A pinion that spins at up to 7,000 rpm on a fixed, hardened 0.98 mm pin carries a brass wheel and drives the next wheel of a miniature servo with 6.1 mN m. Its own wheel starts at the resting face, is 0.7 mm thick, and has a splined bore 2.0 mm over the slots and 1.75 mm between them, with a mouth widened to 2.3 mm below; the driven wheel has 30 teeth of module 0.3 at 20°, shifted by -0.5, stands 5.55 mm away and lies from 1.2 to 2.0 mm above that face. Another gear rests on top at 2.5 mm, the parts are greased, and the yearly need is 100,000.

Two demands point to phosphor bronze: the bore is a fast plain bearing on hard steel, and one end has to be deformed to hold the wheel. The pinion is turned and drilled from bar, then hobbed.

Seven teeth make the 30:7 reduction at 5.55 mm. A shift of +0.5 thickens their feet and leaves about 0.33 mm between root and bore. The tips are 2.93 mm across.

The teeth run on through the lower 0.7 mm, turned down to 2.03 mm. There they act as a spline: the flanks drive the wheel and the tips grip its slots. Their ends are spread into the wheel's 2.3 mm mouth, so the wheel can't leave the shoulder. The 1.0 mm bore leaves 0.02 mm of running play. Chamfers on the upper end lead it onto the pin and into mesh.

CAD program (build123d, mm):

```python
"""First pinion, drawn as staked. Until its wheel is on, the spline is turned straight, 2.03 mm over the tips, down to its end."""

import math
from build123d import *

MODULE = 0.3
TEETH_SUM = 37  # of each pair
CENTRES = MODULE * TEETH_SUM / 2
PINION_TEETH = {0: 7, 1: 7, 2: 8, 3: 8}  # 0 is the motor's
FACE = {1: 0.7, 2: 0.8, 3: 1.2, 4: 3.0}
PRESSURE_ANGLE = 20
SHIFT = {1: 0.5, 2: 0.5, 3: 0.6, 4: 0.5}  # of each stage: its pinion plus, its wheel minus
PINION_TIP_D = {0: 2.93, 1: 2.93, 2: 3.28, 3: 3.25}  # leaves a land of a quarter module
DEDENDUM = 1.25
GEAR_GAP, END_PLAY = 0.5, 0.2
SEAT_D = {1: 2.0, 2: 2.5, 3: 2.5}  # over the slots of each wheel's splined bore
SEAT_PRESS = 0.03
STAKE = {1: 0.15}  # the countersink that the bronze pinion's end is spread into; the steel pinions are only pressed in
TOOTH_CHAMFER = 0.2
SMALL_CHAMFER = 0.1
BORE_D = {0: 1.0, 1: 1.0, 2: 1.4, 3: 1.0}  # of each pinion
DECK_Z = 16.1
PIN_BOSS_H = 0.3
WHEEL_Z = {1: DECK_Z + PIN_BOSS_H}
for gear in (2, 3, 4):
    WHEEL_Z[gear] = WHEEL_Z[gear - 1] + FACE[gear - 1] + GEAR_GAP
OUTPUT_Z = WHEEL_Z[4]
STOP_Z = 24
PINION_L = {0: 1.6, 1: WHEEL_Z[3] - WHEEL_Z[1], 2: OUTPUT_Z - END_PLAY / 2 - WHEEL_Z[2], 3: STOP_Z - END_PLAY - WHEEL_Z[3]}


def level(z):
    return Plane.XY.offset(z)


def gear_outline(teeth, shift, tip_d, thinner=0.0):
    """Hobbed spur teeth, the first on +X: the root curve that the hob's corner leaves, then the involute."""
    alpha, step = math.radians(PRESSURE_ANGLE), 2 * math.pi / teeth
    pitch_r, tip_r = MODULE * teeth / 2, tip_d / 2
    base_r, root_r = pitch_r * math.cos(alpha), pitch_r - MODULE * (DEDENDUM - shift)

    def half_thickness(depth):
        return (MODULE * (math.pi / 4 + depth * math.tan(alpha)) - thinner / 2) / pitch_r

    def involute(r):
        roll = math.acos(base_r / r)
        return half_thickness(shift) + math.tan(alpha) - alpha - math.tan(roll) + roll

    def root(r):
        roll = math.acos(root_r / r)
        return half_thickness(DEDENDUM) + root_r * math.tan(roll) / pitch_r - roll

    def spaced(low, high):
        return [low + (high - low) * (k / 4) ** 2 for k in range(5)]

    def at(r, angle):
        return r * math.cos(angle), r * math.sin(angle)

    form_r = next(r for r in (base_r + k / 1000 for k in range(1000)) if involute(r) <= root(r))
    flank = [(r, involute(r)) for r in spaced(form_r, tip_r)]
    foot = [(r, root(r)) for r in spaced(root_r, form_r)[:-1]] + flank[:1]
    with BuildSketch() as outline:
        with BuildLine():
            for mid in (k * step for k in range(teeth)):
                for side in (-1, 1):
                    for curve in (foot, flank):
                        Spline([at(r, mid + side * half) for r, half in curve])
                ThreePointArc(at(tip_r, mid - involute(tip_r)), at(tip_r, mid), at(tip_r, mid + involute(tip_r)))
                ThreePointArc(at(root_r, mid + root(root_r)), at(root_r, mid + step / 2), at(root_r, mid + step - root(root_r)))
        make_face()
    return outline.sketch


def pinion_outline(gear, thinner=0.0):
    return gear_outline(PINION_TEETH[gear], SHIFT[gear + 1], PINION_TIP_D[gear], thinner)


def mouth_d(gear):
    return SEAT_D[gear] + 2 * STAKE.get(gear, SMALL_CHAMFER)


def pinion_body(gear, bottom, seat=()):
    """Chamfered on top, where it slides onto its shaft and into mesh. seat: the (radius, z) corners of its lower end's outline."""
    tip_r, bore_r, top = PINION_TIP_D[gear] / 2, BORE_D[gear] / 2, PINION_L[gear]
    with BuildPart() as part:
        extrude(level(bottom) * pinion_outline(gear), top - bottom)
        with BuildSketch(Plane.XZ):
            Polygon((tip_r - TOOTH_CHAMFER, top), (tip_r + TOOTH_CHAMFER, top - 2 * TOOTH_CHAMFER), (tip_r + TOOTH_CHAMFER, top), align=None)
            Polygon((0, bottom), (bore_r, bottom), (bore_r, top - SMALL_CHAMFER), (bore_r + SMALL_CHAMFER, top), (0, top), align=None)
            if seat:
                Polygon((CENTRES, bottom), (CENTRES, seat[-1][1]), *reversed(seat), align=None)
        revolve(axis=Axis.Z, mode=Mode.SUBTRACT)
    return part.part


gear = 1

seat_r = (SEAT_D[gear] + SEAT_PRESS) / 2

result = pinion_body(gear, 0, [(mouth_d(gear) / 2, 0), (seat_r, STAKE[gear] - SEAT_PRESS / 2), (seat_r, FACE[gear])])
```
